This is the sharp lever of one-hand bypass shears for grapes and green wood up to 12 mm. We need 100,000 a year.

Measure from the pivot, x toward the tips, with your running face in z = 0 and your blade below it.

- Hook above you, edge when shut: (18, -7), (29, -7.4), (40, -4.8), (50, -1.3). Your edge must pass it, from +y to -y.
- Pivot bolt: 7.05 mm square neck with 1.3 mm corner radii, 2.2 mm long, from a 13 mm head under your blade. It must not turn in you.
- Open stop at 35 degrees: a plastic face on a line from the pivot, 35 degrees from -x toward +y, 8.6 to 13 mm out.
- Shut stop: a steel face at x = -22, 0.3 mm beyond y = 0, inside a spring of 7.2 mm bore that seats at y = -9.
- Plastic handle on the -y side, from a slanted front between (-12, -1) and (-6, -16) back to x = -126.5, 12 mm thick about z = 0.

Hand load: 300 N at x = -90.

A keen edge and a strong tang both call for hardened steel. C45 strip of 2.5 mm is blanked, cranked by 1.15 mm to the middle of the handle, hardened to about 50 to 54 HRC and ground to 2.4 mm.

The convex edge has a 25 degree bevel on the underside only, so the flat face runs against the hook. It becomes sharp about 11.5 mm ahead of the pivot. There it blends into the shank with a 10 mm radius, and the bevel runs off without a step, since a cut puts this corner in tension.

A broached 7.1 mm square hole keys the bolt. The heel has a flat at 70 degrees, which meets the stop after 35 degrees of opening.

The tang reaches x = -98, past the point where the hand presses, with two 3.6 mm holes for the plastic. Its peg forms the shut stop inside the spring. Beside the peg it is 8.9 mm deep: 300 × 75 / (2.5 × 8.9² / 6) = 680 MPa.

The model, in CadQuery:

```python
"""Cutting blade."""

from math import atan2, cos, radians, sin, tan
import cadquery as cq


def behind(reach, angle):
    """The point so far behind the pivot and so many degrees from -x toward +y."""
    return -reach * cos(radians(angle)), reach * sin(radians(angle))


def flipped(points):
    """The same points on the other lever."""
    return [(x, -y, *rest) for x, y, *rest in points]


SQUEEZE = 1.5
SPRING_X = -22
PEG_ROOT, PEG_TIP, PEG_R = 5, 4.4, 0.8  # each tang has a steel peg; the two meet inside the spring as the shut stop
SLOT_X, SLOT_Y, SLOT_R = -15.8, 9.8, 1.8  # the tang is cut back round the spring's pocket
PEG = [(SPRING_X - PEG_ROOT / 2, SLOT_Y, SLOT_R),
       *[(x, -x * tan(radians(SQUEEZE / 2)), PEG_R) for x in (SPRING_X - PEG_TIP / 2, SPRING_X + PEG_TIP / 2)],
       (SPRING_X + PEG_ROOT / 2, SLOT_Y, SLOT_R)]
BLADE_STRIP = 2.5
FACE_STOCK = 0.1
BLADE_T = BLADE_STRIP - FACE_STOCK
GROUND_X = -12  # the running faces are ground ahead of this
CRANK_X, CRANK_END, CRANK_R = -13, -18.5, 6  # each tang is cranked into the middle of its handle
TANG = [(-8, 15.5, 4), (-28, 24, 8), (-41, 19, 20), (-98, 19.3, 2.5), (-98, 13.6, 2.5), (-72, 13, 150), (-41, 7.8, 10),
        (-32, 7, 2), (-29, SLOT_Y, 2), *PEG, (SLOT_X, SLOT_Y, SLOT_R)]  # carries the hand's force along the grip
TANG_HOLES, TANG_HOLE_D = [(-33, 14.8), (-41.3, 13.4)], 3.6  # key the handle to the tang
SET_TO = 58
HEEL_ANGLE = 70  # the heel's flat points at the pivot, and meets the open stop's plastic face
BLADE_HEEL = [(SLOT_X, -4.5, 1.5), (*behind(7.8, -3), 2), (*behind(9, HEEL_ANGLE / 2), 7),
              (*behind(7.8, HEEL_ANGLE), 1.2), (*behind(14.4, HEEL_ANGLE), 0.8), (-2.6, 13.1, 2)]
BLADE_SPINE = [(1.5, 7.6, 8), (12, 4.2, 40), (33.5, -1.2, 110)]
BLADE_EDGE = [(56.5, 0.4, 0.3), (50, -3.6, 30), (26, -14, 39)]  # crosses the hook at 6 degrees or more
ROOT, ROOT_R = (7, -7.3), 10  # a wide curve leads the edge into the shank
RUN_OUT_R, RUN_OUT_END = 4, (6, -13)  # the bevel swings off the blade at the root, and leaves no step
BEVEL_PATH = [RUN_OUT_END, (*ROOT, RUN_OUT_R), *BLADE_EDGE[::-1]]
BLADE = [(-4.5, -14.7, 2), *flipped(TANG), *BLADE_HEEL, *BLADE_SPINE, *BLADE_EDGE, (*ROOT, ROOT_R), (1.5, -10.7, 3)]
BLADE_BEVEL, BLADE_LAND = 25, 0.05  # ground on the underside
KEY_HOLE = 7.1
KEY_R = 1.3


def bends(corners):
    """The start, middle and end of the arc at each corner between the first and the last."""
    arcs = []
    for before, corner, after in zip(corners, corners[1:], corners[2:]):
        x, y, radius = corner
        point = cq.Vector(x, y)
        back = (cq.Vector(*before[:2]) - point).normalized()
        ahead = (cq.Vector(*after[:2]) - point).normalized()
        half = back.getAngle(ahead) / 2
        reach = radius / tan(half)
        middle = point + (back + ahead).normalized() * (radius / sin(half) - radius)
        arcs.append((point + back * reach, middle, point + ahead * reach))
    return arcs


def outline(corners):
    """A closed outline with a radius at every corner."""
    first, *others = bends([corners[-1], *corners, corners[0]])
    line = cq.Workplane("XY").moveTo(first[2].x, first[2].y)
    for start, middle, end in [*others, first]:
        line = line.lineTo(start.x, start.y).threePointArc(middle, end)
    return line.close()


def stretch(line, corners):
    """Part of an outline, which runs out straight to its first and last corner."""
    for start, middle, end in bends(corners):
        line = line.lineTo(start.x, start.y).threePointArc(middle, end)
    return line.lineTo(*corners[-1][:2])


def crank(strip):
    """The strip seen from the side, as it is bent, before its running face is ground to z = 0."""
    half = strip / 2
    middle = half - FACE_STOCK
    shift = half * tan(atan2(middle, CRANK_X - CRANK_END) / 2)
    top = [(70, half - middle), (CRANK_X + shift, half - middle, CRANK_R - half),
           (CRANK_END + shift, half, CRANK_R + half), (-110, half)]
    bottom = [(-110, -half), (CRANK_END - shift, -half, CRANK_R - half),
              (CRANK_X - shift, -half - middle, CRANK_R + half), (70, -half - middle)]
    side = stretch(cq.Workplane("XZ").moveTo(*top[0]), top)
    return stretch(side.lineTo(*bottom[0]), bottom).close()


def bevel():
    """What the wheel takes off along the edge, on the underside."""
    path = stretch(cq.Workplane("XY", origin=(0, 0, -BLADE_LAND)).moveTo(*RUN_OUT_END), BEVEL_PATH).wire()
    run = BLADE_T / tan(radians(BLADE_BEVEL))
    along = cq.Vector(*ROOT) - cq.Vector(*RUN_OUT_END)
    plane = cq.Plane(origin=(*RUN_OUT_END, -BLADE_LAND), xDir=cq.Vector(0, 0, 1).cross(along), normal=along)
    return (
        cq.Workplane(plane)
        .polyline([(-run / 10, BLADE_T / 10), (run, -BLADE_T), (-run / 10, -BLADE_T)])
        .close()
        .sweep(path, transition="transformed")
    )


def make_cutting_blade():
    # A blank that is cranked, and ground on its running face
    blade = outline(BLADE).extrude(BLADE_STRIP, both=True)
    blade = blade.intersect(crank(BLADE_STRIP).extrude(30, both=True))
    ground = cq.Workplane("XY").box(SET_TO - GROUND_X, 60, 1, centered=(False, True, False))
    blade = blade.cut(ground.translate((GROUND_X, 0, 0)))

    holes = (
        cq.Workplane("XY")
        .pushPoints(flipped(TANG_HOLES))
        .circle(TANG_HOLE_D / 2)
        .extrude(BLADE_STRIP, both=True)
    )
    key = (
        cq.Workplane("XY")
        .rect(KEY_HOLE, KEY_HOLE)
        .extrude(BLADE_STRIP, both=True)
        .edges("|Z")
        .fillet(KEY_R)
    )
    return blade.cut(holes).cut(key).cut(bevel())


result = make_cutting_blade()
```
